Needed: a guard round the rear half of a robot mower, closing the space between body and grass. 30,000 a year, outdoors.

Datum: ground under the drive axle; x forward, z up, in mm.

- The chassis inside it is 146 to either side and ends at x −345, with corners of radius 70.
- It hangs from six posts with 3.3 pilot holes, faces at z 106.5, at (−170, ±155.8), (−275, ±155.8) and (−354.8, ±60).
- The painted cover above ends at z 109.
- The drive wheels reach back to x −100.
- Two casters each sweep a circle of radius 58 about (−284, ±120), up to z 76.
- Stay within 200 to either side and x −425, and at least 35 above the ground.
- The 9 kg mower may back into a post at 0.37 m/s, bringing 0.6 J.

Backing into a post is the hard case, so the skirt is PP, which gives and springs back where a stiffer plastic could crack. It is injection moulded in one piece with a 2.5 mm wall; the blow is still to be tested.

The plan is a U that wraps the tail. Its sides stand up to 188 mm from the middle, which leaves just over 3 mm between the casters' sweep and the inner face. The front ends close at x −110, 10 mm behind the drive wheels.

The top turns inward as a flange with six 4.6 mm holes. Its opening clears the chassis by at least 1 mm, and its upper face meets the posts at 106.5 mm, 2.5 mm under the painted cover. A bevel leads from flange to wall. The walls lean about 1 degree, so the part leaves the mould upward. The lower edge runs at 49 mm along the sides and 42 mm round the tail.

The model, in build123d:

```python
"""Skirt."""

import math
from build123d import *

THIN = 2.5  # wall
SCREW_CLEAR = 4.6
SKIRT_PLAN = [(-110, 188, 7), (-326, 184, 105), (-399, 101, 115), (-415, 0, 300)]
SKIRT_Z0, SKIRT_Z1, SKIRT_TOP_Z, SKIRT_BEVEL = 49, 97, 106.5, 11
SKIRT_STEP_X, SKIRT_TAIL_Z = -325, 42
LID_SCREW_OUT = 9.8
LID_SCREWS = [(105 + LID_SCREW_OUT, 42), (48, 112 + LID_SCREW_OUT), (-45, 112 + LID_SCREW_OUT), (-98, 112 + LID_SCREW_OUT),
              (-170, 146 + LID_SCREW_OUT), (-275, 146 + LID_SCREW_OUT), (-345 - LID_SCREW_OUT, 60)]
SKIRT_SCREWS = LID_SCREWS[-3:]


def tan(degrees):
    return math.tan(math.radians(degrees))


def pairs(points):
    """Each point and its mirror image on the right side."""
    return [(p[0], side * p[1], *p[2:]) for p in points for side in (1, -1)]


def both(half):
    """All corners of a symmetric plan, from those of its left half, front to rear."""
    return [*half, *((x, -y, r) for x, y, r in reversed(half) if y)]


def outline(corners, z=0, grow=0, slope=0):
    """A polygon with rounded corners (x, y, radius), anticlockwise and grown outward, in the plane that rises by slope along x from z."""
    stretch = math.hypot(1, slope)
    points, arcs, edges = [Vector(x * stretch, y) for x, y, _ in corners], [], []
    for k, corner in enumerate(points):
        come, go = (corner - points[k - 1]).normalized(), (points[(k + 1) % len(points)] - corner).normalized()
        turn = math.atan2(come.cross(go).Z, come.dot(go))
        corner = corner + Vector(come.Y + go.Y, -come.X - go.X) * (grow / (1 + come.dot(go)))
        radius = corners[k][2] and max(corners[k][2] + (grow if turn > 0 else -grow), 0.4)
        run = radius * abs(math.tan(turn / 2))
        arcs.append((corner - come * run, corner + (go - come).normalized() * (radius / math.cos(turn / 2) - radius), corner + go * run))
    for arc, following in zip(arcs, arcs[1:] + arcs[:1]):
        if (arc[0] - arc[2]).length > 1e-6:
            edges.append(Edge.make_three_point_arc(*arc))
        edges.append(Edge.make_line(arc[2], following[0]))
    return Wire(edges).transform_shape(Plane((0, 0, z), (1, 0, slope), (-slope, 0, 1)).reverse_transform)


def through(*outlines):
    return Solid.make_loft(outlines, ruled=True)


def tiers(corners, *rows):
    """A solid on one plan through rows of (z, grow) or (z, grow, slope)."""
    return through(*(outline(corners, *row) for row in rows))


def profile(corners, y0, y1):
    """A side view (x, z, radius), drawn out from y0 to y1."""
    return Solid.extrude(Plane.XZ.offset(-y0) * Face(outline(corners)), (0, y1 - y0, 0))


def turned(section, at=(0, 0)):
    """A solid of revolution about an upright axis, from its section (radius, z)."""
    return Pos(*at) * Solid.revolve(Face(Wire.make_polygon([(r, 0, z) for r, z in section])), 360, Axis.Z)


def cone(d, z0, z1, at=(0, 0), draft=0.0):
    """An upright round, d across at z0, that narrows toward z1 by its draft."""
    return turned([(0, z0), (d / 2, z0), (d / 2 - abs(z1 - z0) * tan(draft), z1), (0, z1)], at)


def cut(*tools):
    add(list(tools), mode=Mode.SUBTRACT)


def holes(points, d, z0, z1):
    cut(*(cone(d, z0, z1, at) for at in points))


def skirt_form(depth):
    return tiers(both(SKIRT_PLAN), (SKIRT_TAIL_Z - depth, -depth), (SKIRT_Z1 - depth * 0.4, -1 - depth), (SKIRT_TOP_Z - depth, -SKIRT_BEVEL - depth * 0.4))


def skirt_trim(lift=0):
    """What is cut from under the skirt: its lower edge steps down round the tail."""
    edge = [(0, SKIRT_Z0), (SKIRT_STEP_X + SKIRT_Z0 - SKIRT_TAIL_Z, SKIRT_Z0), (SKIRT_STEP_X, SKIRT_TAIL_Z), (-500, SKIRT_TAIL_Z)]
    return profile([(0, 0, 0), *((x, z + lift, 0) for x, z in edge), (-500, 0, 0)], -260, 260)


with BuildPart() as skirt:
    add(skirt_form(0))
    cut(skirt_form(THIN))
    cut(skirt_trim())
    cut(tiers(both([(0, 147, 0), (-346, 147, 71)]), (40, 0.9), (110, 0)))  # room for the chassis
    holes(pairs(SKIRT_SCREWS), SCREW_CLEAR, SKIRT_Z1, SKIRT_TOP_Z)

result = skirt.part
```
